The chassis is the backbone and heat sink of a servo drive in a case 70 wide, 180 deep and 250 mm high. Positions are (left, back, up) from the front right lower corner.

- Power module: 34 × 88 mm, 90 W, on an inner face 18 left, centred 72 back and 100 up; M4 screws 76 apart. Its seat stays below 90 °C in air of 40 °C.
- Fan: 50 mm square, at the top, 75 back; it draws 4 l/s.
- Board posts, M3, at (back, up): (36, 28), (36, 78), (36, 185), (108, 16), (108, 135), (120, 199), (166, 41), (166, 185).
- Power headers: 9 to 26 left, 28 to 181 up, reaching 19.5 back.
- Two M5 protective earth screws at the front, 11 left, 6.5 and 18.5 up.
- Mounting spacers, M5, in the rear: 26 and 58 left, 15 and 235 up.
- Cover of 1.21 mm steel over top, left side and bottom, cut away under the ducts and at both ends of the fins, M3 screws: in the top, 8 left, 27 and 177 back; in the rear wall's left edge, 177 back, 30 and 220 up.
- Also on the inner face, at (back, up): the front panel's tab, M3, (27, 7) and (27, 15); the plastic air duct below the fan, M3, (36, 213.7), (108, 213.7) and (156, 230.7); the lug of the motor header's earth lead, M4, (48, 12).
- Braking resistor's leads: a grommet in a 10 mm hole in the rear, 42 left, 236 up.
- 3,000 a year.

With only 18 mm between the module's face and the outside, plain fins would be too shallow for 90 W, so the air runs inside the metal. A 6063-T6 extrusion gives the ducts at no extra work.

From the inside out there are 4.5 mm of base, ducts 7.1 mm deep, a 2.4 mm wall and fins of 4 mm. Twelve ducts, each 9.6 mm wide, have about 810 mm² in all, so 4 l/s runs at 5 m/s. I estimate 0.47 K/W, or 82 °C at the module, to be tested. Near the top a pocket 6 mm deep is milled through the base and opens the ducts to the fan.

The same section turns the corner into a 6 mm rear wall, thick enough for the M5 threads. At the front the full thickness begins only 24 mm back, which lets the headers pass. The front edge has a lip 7 mm thick. It keeps its full width only below 25 mm, as a block for the earth screws; above that it is milled back to its outer 5 mm. The part is anodised black with the earth seats bare.

The model, in CadQuery:

```python
"""Chassis."""

import math
import cadquery as cq

drive_w, drive_d, drive_h = 70, 180, 250
skin_t = 1.21
inner_x = -drive_w + skin_t
chassis_low, chassis_top = 2, drive_h - skin_t  # it is screwed to the cover's top, and clears the cover's floor by 0.8
sink_x, base_t, band_wall, lip_y, lip_x, earth_block_h = -18, 4.5, 3, 7, -5, 25
step_y, wall_t, seam_y, bend_room = 24, 6, 19, 1.5
fins, first_fin, fin_pitch, fin_tip, fin_foot, fin_h = 11, 42, 12, 3, 4, 4
back_y, fins_from = drive_d - wall_t, step_y + wall_t
duct_wall = 2.4
ducts_y = [first_fin + (k - 0.5) * fin_pitch for k in range(fins + 1)]
outlet_depth, outlet_r, outlet_ends = 6, 6.35, (31, 113, 171)  # the ducts are opened to the fan at the top: y of the front, the step and the rear
floor_z = (207, 224)
floor_t = 2.4
ledge_w = 8.6
duct_screws = [(y, z + floor_t + ledge_w / 2) for y, z in ((ducts_y[0], floor_z[0]), (ducts_y[6], floor_z[0]), (ducts_y[10], floor_z[1]))]
earth_screws = [(-11, 6.5), (-11, 18.5)]  # x, z
lug_at = (ducts_y[1], 12)
top_screws = [(-8, step_y + wall_t / 2), (-8, back_y + wall_t / 2)]  # x, y
back_screws = [(back_y + wall_t / 2, z) for z in (30, 220)]
case_tap = 7
foot_screws = [(step_y + wall_t / 2, z) for z in (7, 15)]
plate_x = -42
wall_holes = [(plate_x + x, z) for x in (-16, 16) for z in (15, 235)]
wall_grommet_at, wall_grommet_d = (plate_x, 236), 10  # x, z
stack_posts = [(36, 28), (36, 78), (36, 185), (108, 16), (108, 135)]  # y, z: under both boards
rear_posts_y = back_y - 8  # room for drill, tap and nut driver beside the back wall
power_posts = [(120, 199), (rear_posts_y, 41), (rear_posts_y, 185)]
module_at = (72, 100)
module_holes = 76
module_screws = [(module_at[0], module_at[1] + s * module_holes / 2) for s in (-1, 1)]


def outline(points):
    """A polygon; a third number rounds that corner."""
    face = cq.Face.makeFromWires(cq.Wire.makePolygon([cq.Vector(p[0], p[1], 0) for p in points], close=True))
    for radius in sorted({p[2] for p in points if len(p) == 3}):
        corners = face.Vertices()
        face = face.fillet2D(radius, [min(corners, key=lambda v: math.dist((v.X, v.Y), p[:2])) for p in points if p[2:] == (radius,)])
    return face.outerWire()


def tapped(size, depth):
    """A blind metric thread, drilled three pitches deeper."""
    d, drilled = size - coarse[size], depth + 3 * coarse[size]
    return (
        cq.Workplane("XZ")
        .polyline([(0, 0), (size / 2, 0), (size / 2, -depth), (d / 2, -depth), (d / 2, -drilled), (0, -drilled - 0.3 * d)])
        .close()
        .revolve(360, (0, 0), (0, 1))
    )


coarse = {3: 0.5, 4: 0.7, 5: 0.8, 6: 1}


def chassis_profile():
    comb = [p for k in range(fins) for y in [first_fin + k * fin_pitch] for p in ((-fin_h, y - fin_foot / 2, 1.5), (0, y - fin_tip / 2, 0.6), (0, y + fin_tip / 2, 0.6), (-fin_h, y + fin_foot / 2, 1.5))]
    return outline([(sink_x, 0, 0.5), (0, 0, 0.5), (0, fins_from, 0.6), (-fin_h, fins_from, 1.5), *comb, (-fin_h, back_y, 1.5), (0, back_y, 0.6), (0, drive_d, 0.6), (inner_x, drive_d, 0.5), (inner_x, back_y, 0.5),
                    (sink_x, back_y, 1), (sink_x, step_y, 0.5), (-band_wall, step_y, 1.5), (-band_wall, lip_y, 1), (sink_x, lip_y, 0.5)])


outlet_z = [z + floor_t + ledge_w for z in floor_z]

(front, step, rear), (low, high), above = outlet_ends, outlet_z, chassis_top + 2 * outlet_r

piece = (
    cq.Workplane("XY")
    .add(chassis_profile())
    .toPending()
    .extrude(chassis_top - chassis_low)
    .translate((0, 0, chassis_low))
)
piece = piece.cut(cq.Workplane("XY").pushPoints([(0, seam_y)]).circle(0.5).extrude(drive_h))

duct_from, duct_to = sink_x + base_t, -fin_h - duct_wall
ducts = (
    cq.Workplane("XY")
    .pushPoints([((duct_from + duct_to) / 2, y) for y in ducts_y])
    .rect(duct_to - duct_from, fin_pitch - duct_wall)
    .extrude(drive_h)
    .edges("|Z")
    .fillet(1)
)
piece = piece.cut(ducts)

# The front lip keeps its full width only as the earth block; above it the headers pass
piece = piece.cut(cq.Workplane("XY").box(20, lip_y + 1, drive_h, centered=False).translate((lip_x - 20, 0, earth_block_h)))

for z in (chassis_low, chassis_top):
    piece = piece.cut(cq.Workplane("XY").box(2 * bend_room, 3 * wall_t, 2 * bend_room).translate((inner_x, drive_d, z)))  # for the cover's bends

outlet = (
    cq.Workplane("YZ", origin=(sink_x, 0, 0))
    .moveTo(front, above)
    .lineTo(front, low + outlet_r)
    .tangentArcPoint((front + outlet_r, low), relative=False)
    .lineTo(step - outlet_r, low)
    .tangentArcPoint((step, low + outlet_r), relative=False)
    .lineTo(step, high)
    .lineTo(rear - outlet_r, high)
    .tangentArcPoint((rear, high + outlet_r), relative=False)
    .lineTo(rear, above)
    .close()
    .extrude(outlet_depth)
)
piece = piece.cut(outlet)

for places, size, y, depth in ((earth_screws, 5, 0, lip_y), (wall_holes, 5, back_y, wall_t), ([wall_grommet_at], wall_grommet_d, back_y, wall_t)):
    piece = piece.cut(cq.Workplane("XZ", origin=(0, y, 0)).pushPoints(places).circle(size / 2).extrude(-depth))

for places, size in ((stack_posts + power_posts + duct_screws, 3), ([*module_screws, lug_at], 4)):
    piece = piece.cut(cq.Workplane("YZ", origin=(sink_x, 0, 0)).pushPoints(places).circle(size / 2).extrude(base_t + 1))

down = tapped(3, case_tap)
for x, y in top_screws:
    piece = piece.cut(down.translate((x, y, chassis_top)))
sideways = down.rotate((0, 0, 0), (0, 1, 0), -90)
for x, places in ((inner_x, back_screws), (sink_x, foot_screws)):
    for y, z in places:
        piece = piece.cut(sideways.translate((x, y, z)))

result = piece
```
